Three thin wires push a carved animal up and down above a box. This bar spans two posts and steers the wires just below the animal. Measure from the bar's centre, x along it, in mm.

- The posts are 6 thick and 26 deep, centred at x = ±36. Each has a notch in its top, 14.1 wide and 6 deep.
- The wires are 0.8 thick, slide 14 and rock up to 6° each way across the bar, once every 2.5 s.
- The outer wires also wander along the bar: 1.25 below its top face, their centre lines run from x = −33 to −28 and about 26 to 32. Both lean outwards along the bar as they rise, most at x = −33, by about 19°, and by about 10° at x = 26.
- The middle wire runs at x = 2.1 and must not wander, since it alone keeps the animal in place lengthways.
- Every wire goes in from below, led by a flat eye 4 wide and 0.8 thick, and must come out again for repair.
- Side loads are normally well under 1 N.
- Dry and damp rooms; 300 needed a year.

The two outer wires need freedom along the bar and the middle one needs none, so the openings differ. The outer ones are plain slots, 9 × 1.6 mm. They don't sit evenly: at x = −33 the wire's 19° lean carries its outer side to x = −33.85 at the top face, 0.35 mm past the end of a slot centred at x = −29, where it would rub on every turn. So this slot and its relief sit at x = −29.75, which leaves 0.4 mm. The other slot stays at x = 29: its wire comes in to x = 26, and at the bar's underside its inner side reaches about 24.75, only 0.5 mm from the relief's end at 24.25. The middle one is a keyhole: a 4.4 × 1.6 mm slot passes the eye, then the wire is sprung sideways into a 1.2 mm throat. The neck between them is about 0.7 mm, less than the wire, so it stays put until pulled back.

The bar is 6 mm walnut to fill the post notches. A wire leaning 6° through all 6 mm would need 1.4 mm and jam in the throat. Routing a relief 3.5 mm deep from below leaves a 2.5 mm land, where it needs about 1.06 mm. The 0.14 mm left is small for wood that moves with the seasons, so it needs a trial.

Tenons 14 mm wide drop into the posts, are glued, and take one pin each from above. The relief at x = −29.75 stops only 1.05 mm short of its pin's hole, so that hole is drilled first, 0.9 mm wide, lest the pin split the wood.

The model, in CadQuery:

```python
"""Bridge bar."""

import math

import cadquery as cq

RELIEF_D = 1.6  # the cutter runs into each inside corner so that the finger seats
NAIL_PILOT = 0.9
BRIDGE_W = 78
BRIDGE_D = 26
BRIDGE_T = 6
BRIDGE_FINGER = 14
POST_X = (BRIDGE_W - BRIDGE_T) / 2
GUIDE_X, GUIDE_W, GUIDE_L = (-29.75, 29), 1.6, 9  # the outer guides are alike, but the left one sits further out, since its wire leans more
KEYHOLE_L, KEYHOLE_X, THROAT_D, THROAT_X = 4.4, -0.5, 1.2, 2.1
GUIDE_LAND, GUIDE_RELIEF = 2.5, 3.5  # all three are relieved underneath


def bar_outline():
    """The bar with its end fingers and the reliefs in their inside corners."""
    shoulder, finger = BRIDGE_W / 2 - BRIDGE_T, BRIDGE_FINGER / 2
    shift = (RELIEF_D / 2 - 0.05) / math.sqrt(2)
    fingers = cq.Workplane("XY").rect(BRIDGE_W, BRIDGE_FINGER).extrude(BRIDGE_T)
    return (
        cq.Workplane("XY")
        .rect(2 * shoulder, BRIDGE_D)
        .extrude(BRIDGE_T)
        .union(fingers)
        .rarray(2 * (shoulder + shift), 2 * (finger + shift), 2, 2)
        .circle(RELIEF_D / 2)
        .cutBlind(BRIDGE_T)
    )


guides = (
    cq.Workplane("XY")
    .pushPoints([(x, 0) for x in GUIDE_X])
    .slot2D(GUIDE_L, GUIDE_W)
    .extrude(BRIDGE_T)
)
keyhole = cq.Workplane("XY").center(KEYHOLE_X, 0).slot2D(KEYHOLE_L, GUIDE_W).extrude(BRIDGE_T)
throat = cq.Workplane("XY").center(THROAT_X, 0).circle(THROAT_D / 2).extrude(BRIDGE_T)
guide_reliefs = (
    cq.Workplane("XY")
    .pushPoints([(x, 0) for x in (0, *GUIDE_X)])
    .slot2D(GUIDE_L + 0.5, GUIDE_RELIEF)
    .extrude(BRIDGE_T - GUIDE_LAND)
)
nail_holes = (
    cq.Workplane("XY")
    .pushPoints([(-POST_X, 0), (POST_X, 0)])
    .circle(NAIL_PILOT / 2)
    .extrude(BRIDGE_T)
)

result = bar_outline().cut(guides).cut(keyhole).cut(throat).cut(guide_reliefs).cut(nail_holes)
```
